- Holds the outer ring of a motor's rear bearing in its seat, so that the bearing locates the shaft.
- Bearing: 25 x 52 x 15 mm. Its outer ring's face reaches in to 43.4 mm diameter; the inner ring, 33.6 mm outside, turns. Datum: this face.
- Shield round the bearing: its face lies 0.2 mm behind the datum. Four 4.5 mm holes on a 66 mm circle run through it; M4 x 25 screws come from the far side, their heads seated 21 mm behind the datum.
- Brake in front: a recess of 78 mm diameter, whose floor is 5.5 mm in front of the datum.
- Load: a 350 N pull on the shaft, less 300 N from a spring, leaves 50 N; the ring must not creep round either.
- 3,000 a year.

The screws come through the shield from behind, so this plate must be its own nut. At 4 mm thick in S235, it gives an M4 thread nearly six turns. The screw tips end flush with it, 4 mm in front of the bearing, and 1.5 mm stay free to the brake.

It is a flat ring, 76 mm outside, which leaves 1 mm all round in the brake's recess. The 44 mm bore covers the outer ring by 4 mm and stays clear of the seal and the turning inner ring.

Because the shield's face stands 0.2 mm back, the plate bears on the bearing first, and the screws clamp the ring instead of closing on the casting. That clamping stops creep, and it far exceeds the 50 N.

A laser cuts the ring from plate; the four holes are drilled and tapped in a jig.

The part in OpenSCAD (millimetres):

```openscad
// Bearing keeper.

$fn = 96;

KEEPER_OD = 76;
KEEPER_ID = 44;
KEEPER_T = 4;
KEEPER_PCD = 66;
KEEPER_SCREWS = 4;
SCREW_HOLE_D = 4;

linear_extrude(KEEPER_T)
    difference() {
        circle(d = KEEPER_OD);
        circle(d = KEEPER_ID);
        for (i = [0 : KEEPER_SCREWS - 1])
            rotate(45 + 360 / KEEPER_SCREWS * i)
                translate([KEEPER_PCD / 2, 0])
                    circle(d = SCREW_HOLE_D);
    }
```
